- Spring contact between one blade of an RJ45 plug and a circuit board. To cut crosstalk, it must change places with its neighbour, passing underneath.
- Datum: board surface, y from the outlet's face, x from the plug blade's centre line.
- The blade meets it 7 to 8 mm behind the face and presses it down with a nominal 1.2 N. It must spring back after each of 750 matings.
- Its front end moves in a slot 0.56 mm wide, from y 3.6 to 7.0, open upward at z 3.2. Other contacts lie 1.02 mm to each side.
- The neighbour crosses above it between y 9.9 and 11.7, its middle line at z 5.9 halfway.
- Its foot is pressed from above into a plastic bed 1.8 mm thick, in a socket 1.16 x 0.45 mm at x -1.02, y 17.9, and soldered into the 1.6 mm board below.
- 0.5 A. Quantity: 720,000 a year.

The spring must carry current, take solder and stay elastic, so it is phosphor bronze CuSn8 in spring temper, 0.45 mm thick. It is pressed in a progressive die, with gold where the plug rubs.

It is a cantilever from an upright leg. A toe sloping at 38° leads the blade onto a knee at y 6.8, and the beam rises rearward at 9°. Ahead of the crossing it is 0.45 mm wide, leaving 0.57 mm to its neighbours. By y 12.6 it has widened to 0.7 mm, for the foot, where bending is greatest: 6 x 1.2 x 11.1 / (0.7 x 0.45²) = 564 MPa, below the 680 MPa yield.

Before the crossing the beam steps down by 0.7 mm, which leaves about 0.5 mm of air under the neighbour. It then shifts 1.02 mm sideways to its foot.

Shoulders 1.2 mm wide take the press punch and grip the socket. The tail shows 1.2 mm below the board for solder. Bends have a 1.4 mm inside radius, three times the thickness.

CAD program (OpenSCAD, mm):

```openscad
// Long contact.

$fn = 96;

TAIL_L = 2.8;
JACK_H = 13;
JACK_D = 19.5;
BED_H = 1.8;
TOOTH = 0.1;
TOOTH_L = 0.7;
CONTACT_PITCH = 1.02;
CONTACT_W = 0.45;
CONTACT_T = 0.45;
CONTACT_BEND = 1.4;
BEAM_W = 0.7;
BEAM_SLOPE = 9;
TOE_SLOPE = 38;
TOE_Z = 2.8;
// the longer a beam, the higher its knee
KNEE_Y = 6.8;
KNEE_Z = 4.75;
KNEE_STEP = 0.2;
LEG_Y = 16.8;
LEG_STEP = 1.1;
JOGGLE = 0.7;
JOGGLE_Y = [8.9, 10.3];
CROSS_Y = [9.9, 11.7];
WIDE_Y = 12.6;
LONG = -1;
SHOULDER_W = 1.2;  // a forked punch presses on the leg's shoulders
LEG_HALF = [
    [CONTACT_W / 4, -TAIL_L],
    [CONTACT_W / 2, CONTACT_W - TAIL_L],
    [CONTACT_W / 2, 0],
    [SHOULDER_W / 2 + TOOTH, TOOTH_L],
    [SHOULDER_W / 2, TOOTH_L],
    [SHOULDER_W / 2, BED_H],
    [BEAM_W / 2, BED_H],
];
eps = 0.01;

function reversed(list) = [for (i = [len(list) - 1 : -1 : 0]) list[i]];
function unit(v) = v / norm(v);
function left(way) = [-way.y, way.x];

// Arc around one corner of a middle line, shifted to its left by side.
function bend(before, corner, after, side, radius) =
    let (
        way = unit(corner - before),
        next = unit(after - corner),
        turn = atan2(cross(way, next), way * next),
        trim = radius * tan(abs(turn) / 2),
        centre = corner - way * trim + left(way) * sign(turn) * radius,
        steps = ceil(abs(turn) * $fn / 360)
    )
    [for (i = [0 : steps])
        let (a = turn * i / steps)
        centre + (side - sign(turn) * radius) * (left(way) * cos(a) - way * sin(a))];

// One side of a sheet, from the start of its middle line to the end.
function sheet_side(points, side, radius) =
    let (n = len(points) - 1)
    concat(
        [points[0] + side * left(unit(points[1] - points[0]))],
        [for (i = [1 : n - 1]) each bend(points[i - 1], points[i], points[i + 1], side, radius)],
        [points[n] + side * left(unit(points[n] - points[n - 1]))]
    );

// Section of a sheet along its middle line, with the given inside radius.
module bent(points, thickness, radius) {
    half = thickness / 2;
    // up one side of the sheet, and back down the other
    polygon(concat(
        sheet_side(points, half, radius + half),
        reversed(sheet_side(points, -half, radius + half))
    ));
}

function leg_y(kind) = LEG_Y - kind * LEG_STEP;

// A contact's middle line seen from the side: up its leg, forward along the beam, and down the toe.
function contact_line(kind) =
    let (
        knee = [KNEE_Y, KNEE_Z - kind * KNEE_STEP],
        beam = [[leg_y(kind), kind * JOGGLE], [JOGGLE_Y[1], kind * JOGGLE], [JOGGLE_Y[0], 0]],
        tip = [KNEE_Y - (knee.y - TOE_Z) / tan(TOE_SLOPE), TOE_Z]
    )
    concat(
        [[leg_y(kind), BED_H - eps]],  // sunk into the leg
        [for (p = beam) [p.x, knee.y + (p.x - KNEE_Y) * tan(BEAM_SLOPE) + p.y]],
        [knee, tip]
    );

// A contact's edge seen from above, from the toe to the leg.
function contact_edge(kind, side) =
    let (
        half = side * CONTACT_W / 2,
        shift = kind * CONTACT_PITCH,
        wide = shift + side * BEAM_W / 2
    )
    [[half, 0], [half, CROSS_Y[0]], [shift + half, CROSS_Y[1]], [wide, WIDE_Y], [wide, JACK_D]];

module spring(kind) {
    rotate([90, 0, 90])
        linear_extrude(4 * CONTACT_PITCH, center = true)
            bent(contact_line(kind), CONTACT_T, CONTACT_BEND);
}

module outline(kind) {
    linear_extrude(JACK_H)
        polygon(concat(contact_edge(kind, 1), reversed(contact_edge(kind, -1))));
}

module leg(kind) {
    translate([kind * CONTACT_PITCH, leg_y(kind), 0])
        rotate([90, 0, 0])
            linear_extrude(CONTACT_T, center = true)
                polygon(concat(LEG_HALF, [for (p = reversed(LEG_HALF)) [-p.x, p.y]]));
}

kind = LONG;

union() {
    intersection() {
        spring(kind);
        outline(kind);
    }
    leg(kind);
}
```
